The free tip of a robot arm ends in a cap that people see, brush against and wipe clean. The arm's section is 116 mm wide and 68 mm high, with 8 mm radii on its two top corners. Measured from the centre line and the underside, its base offers two M4 threads in the end face at ±51.5 mm, 7.5 mm up, 10 mm deep. Behind the upper part stands a solid block, flush with the base's end. The ball screw stops 3 mm short of that face. A sealing strip and its clamp run out over the top and end 2.5 mm past the same face, so the cap has to support them level with the arm's top. It carries no working load, only knocks. We build 300 arms a year.

A flat plate does this job, milled from 6061-T6 and anodised to match the arm. At 300 a year a casting or moulding tool isn't worth its price for one flat part.

It follows the arm's outline, with the same 8 mm top radii, so no step catches a cloth there. The two bottom corners are broken by 0.3 mm, like the arm's long edges there: left square, they would be sharp and stand 0.2 mm proud. At 8 mm thick it supports the 2.5 mm of strip and clamp that overhang, and still has depth to hide the screw heads. The counterbores are 7.5 mm wide and 4.5 mm deep, so an M4 cap head lies 0.5 mm below the face with 3.5 mm of metal under it.

Two screws are enough, because the block behind backs the upper part against knocks. A 1.5 mm chamfer all round the outer face takes off the edge that people brush against; it ends 1.25 mm clear of the counterbores.

CAD program (build123d, mm):

```python
"""Y tail cap."""

from types import SimpleNamespace
from build123d import *

PITCH = {3: 0.5, 4: 0.7, 5: 0.8, 6: 1, 12: 1, 16: 1.5, 25: 1.5}
CLEARANCE = {3: 3.4, 4: 4.5, 5: 5.5, 6: 6.6}
SUNK_HEAD = {3: (6.72, 2), 5: (11.2, 3), 6: (13.44, 4)}  # ISO 10642: head, key
EDGE_BREAK = 0.3
TOP, SEAT, FLOOR = 32, -28, -31  # top, rail seat and floor, from the screw's axis
LEDGE = 3
CORNER = 8
WALL = 3.5
SKIRT = 2.5
CAP_T, CAP_CHAMFER, CAP_SINK = 8, 1.5, 4.5
PAD_TOP = 14
EARTH_X = 28
EARTH_Y = 37
JUNCTION_W = 8


def module(**sizes):
    m = SimpleNamespace(**sizes)
    m.axis = m.height - TOP
    m.seat, m.floor = m.axis + SEAT, m.axis + FLOOR
    m.ledge, m.shoulder = m.seat + LEDGE, m.gauge + m.rail.width / 2
    m.inner = m.width / 2 - SKIRT - WALL
    m.profile = m.length - 2 * CAP_T
    m.rail_holes = [(m.rail_x + (k - (m.rail_screws - 1) / 2) * m.rail.pitch, y) for y in (-m.gauge, m.gauge) for k in range(m.rail_screws)]
    m.blocks = [(x, y) for x in m.block_x for y in (-m.gauge, m.gauge)]
    m.block_holes = [(x + a * m.rail.holes[0] / 2, y + b * m.rail.holes[1] / 2) for x, y in m.blocks for a in (-1, 1) for b in (-1, 1)]
    m.port_x = (m.block_x[0] + m.rail.port, m.block_x[1] - m.rail.port)
    m.ports = [(x, y) for x in m.port_x for y in (-m.gauge, m.gauge)]
    m.wing = SEAT + m.rail.total
    m.earth = (m.length - EARTH_X, m.plug_side * EARTH_Y)
    m.junction_y = 1 + JUNCTION_W / 2 - m.inner
    return m


RAIL_15 = SimpleNamespace(width=15, height=15, waist=11, pitch=60, screw=4, hole=4.5, head=7.5, sink=5.3, total=28, gap=4.3,
                          block=(61.4, 39.4, 34), holes=(26, 26), deep=5, port=25, bolt=16, block_bolt=20)
RAIL_MINI = SimpleNamespace(width=15, height=10, waist=12.6, pitch=40, screw=3, hole=3.5, head=6, sink=4.5, total=16, gap=4,
                            block=(42.1, 26.7, 32), holes=(20, 25), deep=4, port=17.2, bolt=12, block_bolt=10)
X = module(name="X", length=820, width=140, height=84, seam=29, wall_top=50, slider=472, cover_holes=[(18, 46), (18, 56)],
           face_holes=[(y, 68.5) for y in (-54, -45, 45, 54)],
           rail=RAIL_15, gauge=42, rail_x=340, rail_l=628, rail_screws=11, block_x=(-50, 12), wing_t=15.5,
           motor_l=86, plug_side=1, beam=10, tail_screw_y=(32, 44), cap_screw=(57, 7))
Y = module(name="Y", length=800, width=116, height=68, seam=20.5, wall_top=46, slider=467, cover_holes=[(33, 46.5), (45, 46.5)],
           cap_screw=(51.5, 7.5),
           rail=RAIL_MINI, gauge=35, rail_x=334, rail_l=596, rail_screws=15, block_x=(-47, -4.5), wing_t=6.5,
           motor_l=70, plug_side=-1, beam=18, tail_screw_y=(34,), face_holes=[(y, 59) for y in (-35, -12, 12, 35)])
X_SOCKETS = {"power": (55, 36), "encoder": (35.5, 52), "switches": (-42, 37)}
GLAND = (-36, 38)
GLAND_D = 25
SOCKET_HOLE = 16.2
SOCKET_RECESS_D, SOCKET_PANEL = 21, 3.5
BRACKET_L = 128
BRACKET_FACE = -4
BRACKET_H = 122
ARM_Z = BRACKET_H - Y.width / 2
BRACKET_AT = Vector(X.slider, 0, X.height + PAD_TOP)
DOWN = (Align.CENTER, Align.CENTER, Align.MAX)


def across(y, z):
    return [(-y, z), (y, z)]


def on_x(x, spots, way=1):
    """Places (y, z) on a face at x that looks along x, or against it."""
    return [Location((x, y, z), (0, 90 * way, 0)) for y, z in spots]


def hole(places, d, depth):
    with Locations(*places):
        Cylinder(d / 2, depth, align=DOWN, mode=Mode.SUBTRACT)


def tapped(places, d, depth, blind=True):
    hole(places, d, depth)
    if blind:
        hole(places, d - PITCH[d], depth + 2 * PITCH[d])


def flared(places, d, by):
    with Locations(*places):
        Cone(d / 2, d / 2 + by, by, align=DOWN, mode=Mode.SUBTRACT)


def countersunk(places, d, depth):
    hole(places, CLEARANCE[d], depth)
    flared(places, CLEARANCE[d], (SUNK_HEAD[d][0] - CLEARANCE[d]) / 2)


def cap_ports(m):
    """Where a motor cap's sockets or gland lie in it."""
    return [(-y, z) for y, z in (X_SOCKETS.values() if m is X else [GLAND])]


X.place = Location()
Y.place = Location(Plane(BRACKET_AT + (BRACKET_FACE, BRACKET_L / 2 - Y.length, ARM_Z), x_dir=(0, 1, 0), z_dir=(-1, 0, 0)))
X.frame, X.carrier, Y.frame, Y.carrier = "base", "arm", "arm", "tool slider"
m = Y
motor_end = False

with BuildPart() as cap:
    with BuildSketch(Plane.YZ) as outline:
        Rectangle(m.width, m.height, align=(Align.CENTER, Align.MIN))
        fillet(outline.vertices().group_by(Axis.Y)[-1], CORNER)
    extrude(amount=CAP_T)
    chamfer(cap.faces().sort_by(Axis.X)[0].edges(), CAP_CHAMFER)
    with BuildSketch(Plane.YZ):  # breaks the two lower edges like the arm's
        with Locations(*across(m.width / 2, 0)):
            RegularPolygon(EDGE_BREAK, 4)
    extrude(amount=CAP_T, mode=Mode.SUBTRACT)
    if m is X or motor_end:
        countersunk(on_x(0, m.face_holes, -1), 3, CAP_T)
    if m is Y or motor_end:
        hole(on_x(0, across(*m.cap_screw), -1), CLEARANCE[4], CAP_T)
        hole(on_x(0, across(*m.cap_screw), -1), RAIL_15.head, CAP_SINK)
    if motor_end and m is X:
        hole(on_x(CAP_T, cap_ports(m)), SOCKET_HOLE, CAP_T)
        hole(on_x(CAP_T, cap_ports(m)), SOCKET_RECESS_D, CAP_T - SOCKET_PANEL)
    elif motor_end:
        tapped(on_x(0, cap_ports(m), -1), GLAND_D, CAP_T, blind=False)

result = cap.part
```
